Each of the six terminal studs in a circuit breaker, copper bars 100 x 12, needs an anchor on its upper face that draws it against an insulating base. With heights from the stud's mid-plane and depths forward from the base's front face, an M12 screw comes through the base at height 31 and reaches 25 forward; on three of the studs two arcing horns, 16 wide and 66 apart, lie against the anchor at depth 35, step over its top at height 48 and take M6 screws at height 31. Plugging in pushes each stud forward with about 330 N (2 kN over six), a fault arc of up to 42 kA runs from the horns into the stud for a few cycles, and 3,600 anchors are needed a year.

The anchor is both a nut and a conductor, so I make it of copper, milled from flat bar and silvered. Copper brazes well to the copper stud and takes the arc current from the horns over its whole foot.

It measures 90 wide, 35 deep and 42 high. The horns' outer edges are 82 apart, so they bear on it fully. The M12 thread runs right through, and the screw engages 25 mm of it, about two diameters, which suits a soft metal.

Two M6 threads, 14 deep, stand 33 either side of the middle. Each horn has only one screw there, but its step lies on the block's top edge and keeps it from turning.

Only three of the six need the M6 threads. I put them in all, so that one part with one set-up serves every stud.

The part in OpenSCAD (millimetres):

```openscad
// Stud block. z = 0 is the stud's mid-plane. The base's front face is at y = 10, and forward is -y.
// UPPER_STUD and HORN_SCREW are heights in the whole breaker; only their difference, 31, counts here.

$fn = 96;

eps = 0.01;
THROUGH = 800;
COARSE = 1;  // pitch of the M6 thread
UPPER_STUD = 477;
STUD_T = 12;
NOSE_Y = 10;
BLOCK_FRONT = -25;
BLOCK_WIDE = 90;
BLOCK_HIGH = 42;
BLOCK_BOLT = 31;
BLOCK_THREAD = 14;
CHUTES = [-33, 33];
HORN_SCREW = 508;

// A blind thread down from z = 0; the tap drill goes three pitches deeper.
module tapped(d, pitch, depth) {
    r = (d - pitch) / 2;
    bottom = -depth - 3 * pitch;
    rotate_extrude()
        polygon([
            [0, eps], [0, bottom - 0.6 * r], [r, bottom],
            [r, -depth], [d / 2, -depth], [d / 2, eps]
        ]);
}

// Puts children on the front face: x across, y up, z out of the block.
module on_face() {
    translate([0, BLOCK_FRONT, 0])
        rotate([90, 0, 0])
            children();
}

difference() {
    translate([-BLOCK_WIDE / 2, BLOCK_FRONT, STUD_T / 2])
        cube([BLOCK_WIDE, NOSE_Y - BLOCK_FRONT, BLOCK_HIGH]);

    on_face() {
        translate([0, BLOCK_BOLT, 0])
            cylinder(d = 12, h = THROUGH, center = true);

        for (x = CHUTES)
            translate([x, HORN_SCREW - UPPER_STUD, 0])
                tapped(6, COARSE, BLOCK_THREAD);
    }
}
```
